Turning this shaft sets the width of a hand-held block clamp, and it must hold that width under 500 N of pull. Take the rear face of the clamp's 3 mm end plate as datum; the shaft passes through a 9.6 mm hole there. Behind the plate come a 2 mm washer and a knob with a 9.1 mm bore, whose 3 mm cross pin lies 7.5 mm behind the datum and whose rear end lies at 21 mm. Ahead of the plate a collar, also 9.1 mm in bore, is pinned at 8.8 mm. An M10 x 1.5 nut, 14 mm long, travels with its centre from 24 to 209 mm ahead. A 3 mm pin at 217 mm stops it. Users should also be able to drive the shaft from behind with a 5 mm hexagon bit. The maker's thread rolls need 9 mm rod. Grease and some grit; 4,000 a year.

M10's pitch diameter is 9.03 mm, so a thread rolled on 9 mm rod comes up to size and the rod's plain end fits knob and collar without turning. The shaft is 240 mm long: 33 mm plain, then 207 mm of thread, which covers the nut at both ends of its travel.

The lead angle is 3 degrees, so the pull cannot turn the thread back. The load is light. At a pin hole the section is about 37 mm2, and 500 N gives 14 MPa, so mild steel S235 is ample. Zinc plating protects it.

Three 3 mm cross holes take the pins, drilled in one jig because their spacing sets the end play and the outer stop. The rear end has a hexagon socket, 5.1 mm across flats and 5 mm deep, over a pilot hole 6.5 mm deep that gives the broach's chips somewhere to go.

The model, in CadQuery:

```python
"""Spindle. Origin: the middle of its rear end, 18 mm behind the end plate's rear face; Z runs ahead.

The names in _X are places along the clamp, counted ahead from a point 16 mm behind that face.
"""

from math import cos, radians, tan
import cadquery as cq

STROKE = 185
SEAT_X = 16
FLOOR_X = 19
THREAD_D, PITCH, THREAD_L = 10, 1.5, 207
SPINDLE_X, SPINDLE_L, WIRE_D = -2, 240, 9
HEX_AF, HEX_DEPTH, PILOT_DEPTH = 5.1, 5, 6.5  # socket for a 5 mm key or driver bit, ISO 2936
NUT_D = 14
NUT_DEPTH = 21
COLLAR_L = 10
END_PLAY = 0.8
WASHER_T = 2
PIN_D = 3
CHAMFER = 0.5
NECK_L = 11
KNOB_X, COLLAR_X, NUT_X = SEAT_X - WASHER_T, FLOOR_X + END_PLAY, FLOOR_X + NUT_DEPTH
KNOB_PIN_X, COLLAR_PIN_X = KNOB_X - NECK_L / 2, COLLAR_X + COLLAR_L / 2
STOP_PIN_X = NUT_X + STROKE + (NUT_D + PIN_D) / 2 - PITCH / 4  # at full opening the pin swings against the nut
SPINDLE_PINS = [x - SPINDLE_X for x in (KNOB_PIN_X, COLLAR_PIN_X, STOP_PIN_X)]
DRILL_CONE = 1 / 2 / tan(radians(118 / 2))  # height of a drill's point, in diameters

spindle = (
    cq.Workplane("XZ")
    .polyline([
        (0, PILOT_DEPTH + DRILL_CONE * HEX_AF),
        (HEX_AF / 2, PILOT_DEPTH),
        (HEX_AF / 2, 0),
        (WIRE_D / 2 - CHAMFER, 0),
        (WIRE_D / 2, CHAMFER),
        (WIRE_D / 2, SPINDLE_L - THREAD_L),
        (THREAD_D / 2, SPINDLE_L - THREAD_L),
        (THREAD_D / 2, SPINDLE_L - CHAMFER),
        (THREAD_D / 2 - CHAMFER, SPINDLE_L),
        (0, SPINDLE_L),
    ])
    .close()
    .revolve(360, (0, 0, 0), (0, 1, 0))
)
socket = cq.Workplane("XY").polygon(6, HEX_AF / cos(radians(30))).extrude(HEX_DEPTH)
pins = (
    cq.Workplane("XZ")
    .pushPoints([(0, z) for z in SPINDLE_PINS])
    .circle(PIN_D / 2)
    .extrude(THREAD_D, both=True)
)

result = spindle.cut(socket).cut(pins)
```
